The flexible gear of a 50:1 strain wave reducer carries torque from its teeth to a robot's output link. Distances are from the link's face.

- Link: 60 mm spigot, 2 mm long; sixteen M3 bolts on a 74 mm circle at 0, 15, 30 and 60 degrees past each quarter; it fits an 80 h7 rim, and has pockets for four M3 screw heads, 3 mm high, at 45 degrees on the same circle.
- Bearing outer ring: face at 3 mm, 80 mm outside, 61 mm bore, M3 threads at 45 degrees on the same circle.
- Fixed inner ring: 44 mm bore, from 3.7 mm.
- Fixed gear: 102 teeth from 18.5 to 26.5 mm, tips on 41.75 mm, roots on 42.86 mm. This part slides in round.
- Wave bearing: 40 mm outside, from 20 to 26 mm; it lifts the teeth 0.42 mm at two lobes.
- 21 N m at 2,000 r/min for 10,000 hours; 44 N m in starts, 91 N m for a moment.
- Shop: stock hob, module 0.4, 14.5 degrees; only grinding after hardening.
- 10,000 a year.

The link bolts outside the bearing's rollers and the teeth lie inside them, so the shape is a hat: a 3 mm flange, a thin diaphragm and a tube of 40 mm bore.

It bends 2.4 × 10⁹ times, so it is 42CrMo4 at 42 HRC. The tube is 0.2 mm thick and the diaphragm 0.15 mm, since their corner bends most; it is rounded to R1 and R0.8. At 91 N m the diaphragm's shear is 91,000 / (2π × 21² × 0.15) = 219 MPa. Such walls would warp in a quench, so the forged, turned and hobbed hat is hardened thick and then ground thin.

Two teeth fewer than the ring make 100. They are short and thinned, with R0.1 roots, and their tips on 41.7 mm pass the ring by 0.025 mm. The hob sinks 0.14 mm toward the open end, because the lifted tube opens like a cone. The teeth run out on a 3 mm ramp. Starts at 44 N m leave the roots little margin and need a life test.

The model, in build123d:

```python
"""Flexspline. The hat, round as it is made. The wave bearing springs its toothed end oval by 0.42 mm at each lobe, into the circular spline."""

from math import acos, cos, degrees, pi, radians, sin, tan
from build123d import *

OUTSIDE_D = 80
EDGE = 0.3
HOLE_EDGE = 0.15
FLANGE_T = 3
FLANGE_EDGE = 0.5
RECESS_D = 60
RECESS_FILLET = 0.4
FLANGE_PCD = 74
BOLT_HOLE_D = 3.5
QUARTERS = (0, 90, 180, 270)
FLANGE_HOLE_ANGLES = [q + a for q in QUARTERS for a in (0, 15, 30, 60)]
FLANGE_SCREW_ANGLES = [q + 45 for q in QUARTERS]
TUBE_BORE = 40
WALL = 0.2
DIAPHRAGM = 0.15  # thinner than the tube, since its corner bends most
MOUTH_R = 1
FLEX_END = 26.3
RAMP_FROM = 17
TEETH_FROM = 20  # at their full height, over the wave bearing
FLEX_LEAD_IN = 0.15  # with the wave bearing's 0.35 mm edge, more than the 0.42 mm lift
FLEX_TEETH = 100
MODULE = 0.4
PRESSURE_ANGLE = 14.5  # of the hob
SHIFT = 2.3
THINNING = 0.225  # wide gaps share the rim's bending; the ring's teeth are thicker by as much
ROOT_FILLET = 0.1
FLEX_TIP_D = 41.7
TIP_EASE = 0.02  # off each flank; it runs out toward the open end
EASED_H = 0.1
TAPER_FROM = TEETH_FROM
END_SHIFT = 1.95


def polar(r, angle):
    return r * cos(radians(angle)), r * sin(radians(angle))


def on_circle(d, angles, z, facing=1):
    """Places on a bolt circle, on a face at z that looks toward +z (1) or -z (-1)."""
    return [Pos(*polar(d / 2, a), z) * Rot(0 if facing > 0 else 180, 0, 0) for a in angles]


def corners(sketch, *points):
    return [sketch.vertices().sort_by_distance((r, z, 0))[0] for r, z in points]


def flex_flank(r, shift):
    """The angle between the middle of a gap of the flexspline and its involute flank, at radius r."""
    pitch_r, alpha = MODULE * FLEX_TEETH / 2, radians(PRESSURE_ANGLE)
    here = acos(pitch_r * cos(alpha) / r)
    return degrees((pi / 2 - 2 * shift * tan(alpha) + THINNING / MODULE) / FLEX_TEETH + (tan(here) - here) - (tan(alpha) - alpha))


def flex_gap(shift, ease):
    """One gap of the flexspline, centred on +X."""
    root_r, knee_r, top_r = MODULE * (FLEX_TEETH / 2 + shift - 1.25), FLEX_TIP_D / 2 - EASED_H, FLEX_TIP_D / 2 + EASED_H
    flank = [(r, flex_flank(r, shift)) for r in (root_r, (root_r + knee_r) / 2, knee_r)]
    top = (top_r, flex_flank(top_r, shift) + degrees(2 * ease / top_r))
    left, right = [[polar(r, side * angle) for r, angle in (*flank, top)] for side in (1, -1)]
    with BuildSketch(mode=Mode.PRIVATE) as gap:
        with BuildLine():
            Line(left[0], right[0])
            ThreePointArc(*right[:3])
            Polyline(right[2], right[3], left[3], left[2])
            ThreePointArc(*left[2::-1])
        make_face()
        fillet(gap.vertices().sort_by(Axis.X)[:2], ROOT_FILLET)
    return gap.sketch


out, recess, bore, tube, tip = OUTSIDE_D / 2, RECESS_D / 2, TUBE_BORE / 2, TUBE_BORE / 2 + WALL, FLEX_TIP_D / 2
floor = FLANGE_T - DIAPHRAGM
with BuildPart() as flexspline:
    with BuildSketch(Plane.XZ) as section:
        Polygon((recess, 0), (out, 0), (out, FLANGE_T), (tube, FLANGE_T), (tube, RAMP_FROM), (tip, TEETH_FROM),
                (tip, FLEX_END), (bore, FLEX_END), (bore, floor), (recess, floor), align=None)
        fillet(corners(section, (bore, floor)), MOUTH_R)
        fillet(corners(section, (tube, FLANGE_T)), MOUTH_R - WALL)
        fillet(corners(section, (recess, floor)), RECESS_FILLET)
        chamfer(corners(section, (out, 0), (out, FLANGE_T)), FLANGE_EDGE)
        chamfer(corners(section, (recess, 0), (tip, FLEX_END)), EDGE)
        chamfer(corners(section, (bore, FLEX_END)), FLEX_LEAD_IN)
    revolve(axis=Axis.Z)
    with Locations(on_circle(FLANGE_PCD, FLANGE_HOLE_ANGLES + FLANGE_SCREW_ANGLES, 0, -1)):
        CounterSinkHole(BOLT_HOLE_D / 2, BOLT_HOLE_D / 2 + HOLE_EDGE, FLANGE_T, 90)
    # teeth
    cuts = {RAMP_FROM: (SHIFT, TIP_EASE), TAPER_FROM: (SHIFT, TIP_EASE), FLEX_END: (END_SHIFT, 0)}
    sections = [Plane.XY.offset(z) * flex_gap(*cut) for z, cut in cuts.items()]
    gap = loft(sections, ruled=True, mode=Mode.PRIVATE)
    with PolarLocations(0, FLEX_TEETH):
        add(gap, mode=Mode.SUBTRACT)

result = flexspline.part
```
